Between the shoulder and the elbow of a monitor arm runs this level link, with upright pivots 185 mm apart. At each pivot a steel bearing seat, 16 mm across and 30 mm long, passes through the link and is welded flush with its top and bottom. The link turns inside forked brackets whose web stands 15 mm from the pivot, and the bearings leave it a height of 30 mm. The shoulder end carries a tipping moment of 39 N m, and half as much again must not bend it. A cable clip 18 mm long covers the link 95 mm from the shoulder pivot. A plastic plug closes each end, with a round-edged cap that stands 1.5 mm out. The arm is painted, used indoors and posted as a parcel, so mass counts. Output is 50,000 a year.

Rectangular S355 tube, 30 by 20 mm with a 2 mm wall, is nearly finished as bought: saw it, drill it, weld in the seats, coat it. It weighs about 0.3 kg, where solid bar would weigh nearly 1 kg. The plain section, with its rounded corners, is lightly worked, at 39,000 / 1,365 = 29 MPa.

The ends decide the steel. The tube stops 10 mm past each pivot, because its corners then sweep 14.1 mm, and the plugs' caps 14.5 mm, and still turn inside the bracket's 15 mm. That leaves only 1.9 mm of wall beyond the 16.2 mm hole, so the welded seat has to close the ring. I estimate 315 MPa there at one and a half times the rated load, against a yield of 355 MPa; a test must confirm it.

The holes are 0.2 mm over the seats, for easy entry before welding. Seats and plugs shut the hollow, so a 4 mm hole in the lower wall vents and drains it, hidden under the cable clip.

The part in FreeCAD (millimetres):

```python
"""Inner link."""

import FreeCAD as App
import Part
from FreeCAD import Vector

LINK_H, LINK_W, LINK_WALL, LINK_R, LINK_END = 30, 20, 2, 2.5, 10
INNER_L = 185
SEAT_HOLE = 16.2
VENT_D = 4
INNER_CLIP = 95
length = INNER_L
clip = INNER_CLIP


def rounded_bar(width, height, radius):
    bar = Part.makeBox(
        length + 2 * LINK_END, width, height, Vector(-LINK_END, -width / 2, -height / 2)
    )
    long_edges = [e for e in bar.Edges if abs(e.tangentAt(e.FirstParameter).x) > 0.99]
    return bar.makeFillet(radius, long_edges)


link = rounded_bar(LINK_W, LINK_H, LINK_R)
hollow = rounded_bar(LINK_W - 2 * LINK_WALL, LINK_H - 2 * LINK_WALL, LINK_R - LINK_WALL)
seats = [
    Part.makeCylinder(SEAT_HOLE / 2, 2 * LINK_H, Vector(x, 0, -LINK_H))
    for x in (0, length)
]
# vents and drains the hollow between the seats, under the cable clip
vent = Part.makeCylinder(VENT_D / 2, LINK_WALL, Vector(clip, 0, -LINK_H / 2))

result = link.cut(hollow)
for seat in seats:
    result = result.cut(seat)
result = result.cut(vent).removeSplitter()
Part.show(result)
```
